The needle that brings solder to a robot's iron is aimed by hand, by means of two joints tied together by a flat link 3 mm thick. Each joint grips an 8 mm round rod, must slide along it and turn about it, and lets the link pivot on an axis square to the rod. The link's near face is 13 mm from the rod's centre. The operator locks the rod with finger force alone, and it must then hold 30 N along its length. Flux and heat are close by. Two joints per robot make 400 a year.

Rod and link axes cross at right angles, so a short turned barrel with a cross hole does the job. It is 14 mm in diameter and 23 mm long, in free-cutting stainless steel, which resists flux.

The rod passes through an 8.05 mm cross hole with about 3 mm of wall on either side. An M4 thread runs in along the barrel from both ends. On the link's side the barrel ends 13 mm from the rod's centre, and a 10 mm screw through the link stops 2 mm short of the rod, so the link can be tightened without pinching it.

The other end is 10 mm from the centre and takes a thumb screw that presses on the rod through 6 mm of thread. Finger torque of 0.3 N m gives about 0.3 / (0.2 × 0.004) = 375 N. With friction of 0.15 on both sides of the rod, it holds about 110 N.

CAD program (CadQuery, mm):

```python
"""Swivel."""

import cadquery as cq

LEAD_IN = 0.5
ROD_D = 8
SWIVEL_X = (-13, 10)

swivel = (
    cq.Workplane("XY", origin=(0, 0, SWIVEL_X[0]))
    .circle(14 / 2)
    .extrude(SWIVEL_X[1] - SWIVEL_X[0])
    .faces("<Z or >Z")
    .edges()
    .chamfer(LEAD_IN)
    .faces(">Z")
    .workplane()
    .hole(4)  # M4 from both ends
)
rod = cq.Workplane("YZ").circle((ROD_D + 0.05) / 2).extrude(8, both=True)

result = swivel.cut(rod)
```
